Design the fixed body of a running footballer for a shadow theatre: head, torso, one arm and the standing leg. His other leg and arm are separate and swing in front of him. He must read as a runner from his outline alone, within 220 mm high and 150 mm wide.

Measured from the hip pivot, to the right and up:
- hip, M5 screw: (0, 0)
- shoulder, M5 screw: (27, 53)
- two M4 rods that carry him from behind: (6, 10) and (21, 10)
- a 4 mm steel stop pin for the swinging leg, held by the body: (14.4, 4.1)

If a visitor catches the moving arm, the shoulder screw pulls with up to 190 N in the plane of the figure. Indoor use. We make two a year.

Only the outline shows, so a flat cut-out does the job, and its five holes must sit true to each other. Laser-cutting 6 mm plywood makes outline and holes in one pass.

The figure is about 190 mm tall. Its corners are rounded by small arcs, so the outline looks drawn and has no sharp points to chip.

The torso is widest round the hip, where four of the five holes lie. The shoulder hole is nearest an edge, with about 3 mm of wood left. At 190 N the screw bears on the wood with 190 / (5 × 6) = 6 N/mm², and the wood beside it shears at about 190 / (2 × 3.2 × 6) = 5 N/mm². That is acceptable for a rare event, but it is the place to watch.

The M5 holes are 5.5 mm and the rod holes 4.5 mm, for easy fitting. The pin's hole is 3.9 mm, so the pin presses in and needs no glue.

CAD program (build123d, mm):

```python
"""Runner trunk."""

from math import atan2, cos, degrees, dist, radians, sin, tan
from build123d import *

THIN = 6
HIP = (179, 883)
SHOULDER = (206, 936)
LEG_PIN = (181, 866)
RUNNER_BOLTS = [(185, 893), (200, 893)]
HIP_STOP = 78
HIP_STOP_SIDE = 115
PEG_D = 4
TRUNK = [(45, 65), (47, 75), (50, 84), (56, 89), (64, 87), (69, 79), (69, 73), (66, 69), (67, 63), (62, 61), (59, 56), (52, 57),
         (49, 60), (48, 53), (49, 45), (59, 32), (68, 21), (83, 22), (94, 25), (97, 33), (103, 38), (105, 34), (102, 29),
         (113, 34), (116, 30), (108, 26), (109, 21), (104, 17), (97, 18), (83, 15), (70, 12), (59, 19), (48, 32), (47, 21),
         (39, 12), (32, -1), (28, -15), (31, -23), (39, -37), (45, -51), (42, -57), (32, -69), (19, -86), (23, -93), (31, -97),
         (31, -103), (14, -99), (6, -88), (8, -82), (16, -71), (22, -58), (29, -50), (19, -37), (7, -28), (-6, -16), (-11, -1),
         (-7, 11), (0, 18), (6, 27), (13, 43), (20, 56), (31, 62), (41, 62)]
CLEAR = {3: 3.4, 4: 4.5, 5: 5.5, 6: 6.6}
NUT = {3: (5.5, 2.4), 4: (7, 3.2), 5: (8, 4.7), 6: (10, 5.2)}  # across flats, height


def polar(radius, angle, centre=(0, 0)):
    return centre[0] + radius * cos(radians(angle)), centre[1] + radius * sin(radians(angle))


def bearing(a, b):
    return degrees(atan2(b[1] - a[1], b[0] - a[0]))


def less(a, b):
    return a[0] - b[0], a[1] - b[1]


HIP_PEG = polar((NUT[5][0] + PEG_D) / 2 + 0.3, HIP_STOP_SIDE, polar(dist(HIP, LEG_PIN), bearing(HIP, LEG_PIN) + HIP_STOP, HIP))
UP = (0, 0, 1)


def drawn_outline(points, slack=0.7):
    """A freehand outline through these corners: each is rounded by an arc that passes within `slack` of it."""
    corners = [Vector(p) for p in points]
    arcs = []
    for before, corner, after in zip(corners[-1:] + corners, corners, corners[1:] + corners[:1]):
        come, go = corner - before, after - corner
        turn = radians(come.get_angle(go))
        if turn > 0.02:
            reach = min(0.46 * come.length, 0.46 * go.length, slack / tan(turn / 4))
            come, go = come.normalized(), go.normalized()
            arcs.append((corner - come * reach, corner + (go - come).normalized() * reach * tan(turn / 4), corner + go * reach))
    with BuildSketch() as sketch:
        with BuildLine():
            for arc, following in zip(arcs, arcs[1:] + arcs[:1]):
                ThreePointArc(*arc)
                Line(arc[2], following[0])
        make_face()
    return sketch.sketch


def through_holes(points, d):
    with Locations(*points):
        Hole(d / 2)


with BuildPart() as part:
    extrude(drawn_outline(TRUNK), amount=THIN, dir=UP)
    through_holes([(0, 0), less(SHOULDER, HIP)], CLEAR[5])
    through_holes([less(bolt, HIP) for bolt in RUNNER_BOLTS], CLEAR[4])
    through_holes([less(HIP_PEG, HIP)], PEG_D - 0.1)

result = part.part
```
